Something must close the rear of a gripper's air cylinder against 7 bar, and come out from behind with hand tools whenever a dealer renews the seals. Measured inward from the housing's rear face, a DIN 472 31 x 1.2 retaining ring bears on it at 3.8 mm, the opening is 31 mm wide up to 5.9 mm and narrows in a 20 degree cone to a 30 mm bore at 7.3 mm, and the piston's urethane ring, 19.6 to 24.8 mm across, lands on it at 12.4 mm with up to 440 N. The bore widens again from 13.2 mm for an air port, and a host plate may cover the whole rear face. The gripper works indoors, and 600 are built a year.

Ring and piston stop fix the length: 12.4 − 3.8 = 8.6 mm. Everything stays inside the housing, so a host plate can lie flat on its rear.

The shape follows the opening. A 30.88 mm rim, 2 mm thick, lies behind the ring, and a cone leads to a 29.88 mm plug in the bore. The cone has 0.25 mm of float, so the cap doesn't wedge; air pushes it back onto the ring with 707 × 0.7 = 495 N.

A 27 × 1.5 O-ring sits in a 27.65 mm groove on the plug, squeezed about 22%. On its groove it measures 30.65 mm, so it passes the 31 mm mouth and the ring's groove untouched and is compressed only by the cone.

A blind M3 thread in the rear takes any M3 screw as a puller. It stops about 2 mm short of the inner face, so it can't leak. The cap is turned from 6061-T6 bar.

The part in CadQuery (millimetres):

```python
"""Rear cap. Z starts at its rear face, 3.8 mm inside the housing's rear face, and runs toward the piston."""

from math import radians, tan
import cadquery as cq

BORE = 30
LEAD = 0.3  # lead-in chamfer of holes and seats
TAP_DRILL = {3: 2.5, 4: 3.3, 5: 4.2}
SEAT_D, SEAT_ANGLE = 31, 20  # the O-ring passes the housing's mouth untouched; the housing's cone leads it into the bore
CAP_L, CAP_RIM = 8.6, 2  # the rim lies in the seat, the plug with its O-ring in the bore
CAP_PLAY = 0.12
PULL_M, PULL_THREAD, PULL_DRILL = 3, 4.5, 6  # blind thread to draw the cap for a change of seals
CAP_GROOVE_D = 27.65
CAP_GROOVE_W = 2
CAP_GROOVE_Z = 4.8
SEAT_CONE_L = (SEAT_D - BORE) / 2 / tan(radians(SEAT_ANGLE))
CAP_D = SEAT_D - CAP_PLAY
PLUG_D = BORE - CAP_PLAY


def half_section(*points):
    """Half the section of a turned shape, from (diameter, z) points."""
    return cq.Workplane("XZ").polyline([(d / 2, z) for d, z in points]).close()


def drilled(d, depth, angle=140):
    """The room that a drill leaves under z = 0: full size down to depth, then its point."""
    return half_section(
        (0, 0), (d, 0), (d, -depth), (0, -depth - d / 2 / tan(radians(angle / 2)))
    ).revolve(360, (0, 0, 0), (0, 1, 0))


def tapped(m, thread, depth):
    """The room of a blind tapped hole under z = 0, with its chamfer."""
    return (
        half_section((0, 0), (m + 2 * LEAD, 0), (m, -LEAD), (m, -thread), (0, -thread))
        .revolve(360, (0, 0, 0), (0, 1, 0))
        .union(drilled(TAP_DRILL[m], depth))
    )


def groove(outer, inner, z, width):
    """The section of a plain ring groove that starts at z."""
    return half_section((inner, z), (outer, z), (outer, z + width), (inner, z + width))


section = half_section(
    (0, 0), (CAP_D - 2 * LEAD, 0), (CAP_D, LEAD), (CAP_D, CAP_RIM), (PLUG_D, CAP_RIM + SEAT_CONE_L),
    (PLUG_D, CAP_L - 2 * LEAD), (PLUG_D - 2 * LEAD, CAP_L), (0, CAP_L),
)
seal_groove = groove(SEAT_D, CAP_GROOVE_D, CAP_GROOVE_Z, CAP_GROOVE_W)
thread = tapped(PULL_M, PULL_THREAD, PULL_DRILL)
cap = (
    section.revolve(360, (0, 0, 0), (0, 1, 0))
    .cut(seal_groove.revolve(360, (0, 0, 0), (0, 1, 0)))
    .cut(thread.rotate((0, 0, 0), (1, 0, 0), 180))
)

result = cap
```
